Please design the mount for a single end buffer under a gantry carriage. The carriage plate is 25 mm thick steel and may be drilled from above. Your part hangs from its underside, with its front level with the plate's end. The buffer is 70 mm in diameter with an M10 stud 10 mm long, and its axis lies along the travel, 36 mm below the plate. On one side a guide block runs 38.5 mm from that axis. The beam's top is 96 mm below the plate. In the worst case this buffer takes the carriage's whole drive force, 6 kN, straight along its axis. Clean indoor use; 25 a year.

The force tries to roll the mount backward: 6 kN × 36 mm = 216 N m. A solid block handles that with no welding. It is sawn from 63.5 × 69.85 mm bright S355 bar, 76 mm long, so only holes remain to be made.

Four M10 threads, 44 × 36 mm apart and 20 mm deep, take screws through the plate. The row nearest the buffer stands 60 mm from the block's rear edge, so it pulls with 216 / 0.060 = 3.6 kN, or 1.8 kN a screw.

The 63.5 mm width leaves almost 7 mm to the guide block. The 69.85 mm height backs nearly the whole buffer, whose thread lies close to mid-height, and leaves 26 mm above the beam. That thread is 14 mm deep for the 10 mm stud.

The part in build123d (millimetres):

```python
"""X buffer block. The origin is the middle of its free underside; its top meets the carriage plate, and the buffer screws into its front, at -x."""

from dataclasses import dataclass, replace
from build123d import *

GROUND_T = 25  # inch plate, as ground
EDGE_BREAK = 0.3  # on cut edges within reach, where the piece is too large or too limp for the tumbler
DECK = 121  # from the beam's top to the upper face of the carriage plate
UNDER_DECK = DECK - GROUND_T
X_HALF = 315
X_INNER_BUFFER, X_BUFFER_BLOCK = (-98, 60), (76, 63.5, 69.85)  # the buffer's axis: across from the carriage's middle, and up from the beam's top; the block's length, width and height
SIDES = (-1, 1)
HERE = Location()


def point(frame, *xyz):
    return (frame * Pos(*xyz)).position


def heading(frame, way):
    return point(frame, *way) - frame.position


COARSE = {3: 0.5, 4: 0.7, 5: 0.8, 6: 1, 8: 1.25, 10: 1.5, 12: 1.75, 16: 2}
CLEARANCE = {3: 3.4, 4: 4.5, 5: 5.5, 6: 6.6, 8: 9, 10: 11, 12: 13.5, 16: 17.5}  # ISO 273
COUNTERBORE = {3: 6, 6: 11, 8: 15, 10: 18, 12: 20, 16: 26}  # DIN 974-1
POINT_SLOPE = 0.3  # height of a 118 degree drill point, in diameters


@dataclass(frozen=True)
class Holes:
    """Like holes: their mouths, the way in, and what is cut there."""
    points: list
    d: float
    depth: float
    along: tuple = (0, 0, -1)
    screw: int = 0
    pitch: float = 0
    blind: bool = False
    reamed: bool = False
    sink: float = 0
    countersunk: bool = False
    lead_in: float = 0

    def moved(self, frame):
        return replace(self, points=[point(frame, *p) for p in self.points], along=tuple(heading(frame, self.along)))


def clear(screw, points, depth, **more):
    return Holes(points, CLEARANCE[screw], depth, screw=screw, **more)


def tapped(screw, points, depth, pitch=0, **more):
    return Holes(points, screw, depth, screw=screw, pitch=pitch or COARSE[screw], **more)


def under(holes, frame, depth, blind=False):
    """The tapped holes that take the screws of a piece which lies at frame."""
    mouths = [Vector(p) + Vector(holes.along) * holes.depth for p in holes.points]
    return tapped(holes.screw, mouths, depth, along=holes.along, blind=blind).moved(frame)


def four(x, y, z):
    return [(i * x, j * y, z) for i in SIDES for j in SIDES]


def turned(outline):
    """Half a section, in (radius, height), to revolve about Z."""
    with BuildSketch(Plane.XZ) as half:
        Polygon(*outline, align=None)
    return half.sketch


def hole_shape(holes):
    r = holes.d / 2
    outline = [(0, 0), (r, 0)]
    if holes.sink:
        wide = COUNTERBORE[holes.screw] / 2
        mouth = [(wide + holes.lead_in, 0), (wide, holes.lead_in)] if holes.lead_in else [(wide, 0)]
        outline = [(0, 0), *mouth, (wide, holes.sink), (r, holes.sink)]
    elif holes.countersunk or holes.lead_in:
        wide = 1.12 * holes.screw if holes.countersunk else r + holes.lead_in  # ISO 10642
        outline = [(0, 0), (wide, 0), (r, wide - r)]
    outline.append((r, holes.depth))
    floor = holes.depth
    if holes.blind and holes.pitch:
        r, floor = r - holes.pitch / 2, floor + 3 * holes.pitch
        outline += [(r, holes.depth), (r, floor)]
    outline.append((0, floor + holes.blind * 2 * r * POINT_SLOPE))
    return Solid.revolve(turned(outline).face(), 360, Axis.Z)


def drill(*tables):
    """Cuts the holes into the part that is being built."""
    for holes in tables:
        shape = hole_shape(holes)
        with Locations(*[Plane(p, z_dir=holes.along) for p in holes.points]):
            add(shape, mode=Mode.SUBTRACT)


ON_BASE = (Align.CENTER, Align.CENTER, Align.MIN)


def bar(length, width, height, holes=(), broken=False):
    """A sawn flat on z = 0, centred, along x."""
    with BuildPart() as piece:
        Box(length, width, height, align=ON_BASE)
        if broken:
            chamfer(piece.edges(), EDGE_BREAK)
        drill(*holes)
    return piece.part


X_BUFFER_BLOCK_AT = Pos(X_BUFFER_BLOCK[0] / 2 - X_HALF, X_INNER_BUFFER[0], UNDER_DECK - X_BUFFER_BLOCK[2])
X_BUFFER_BLOCK_SCREWS = clear(10, four(22, 18, X_BUFFER_BLOCK[2] + GROUND_T), GROUND_T, sink=11, lead_in=EDGE_BREAK)
X_BUFFER_BLOCK_THREADS = [under(X_BUFFER_BLOCK_SCREWS, HERE, 20, blind=True),
                          tapped(10, [(-X_BUFFER_BLOCK[0] / 2, 0, X_INNER_BUFFER[1] - X_BUFFER_BLOCK_AT.position.Z)], 14, along=(1, 0, 0), blind=True)]

result = bar(*X_BUFFER_BLOCK, X_BUFFER_BLOCK_THREADS)
```
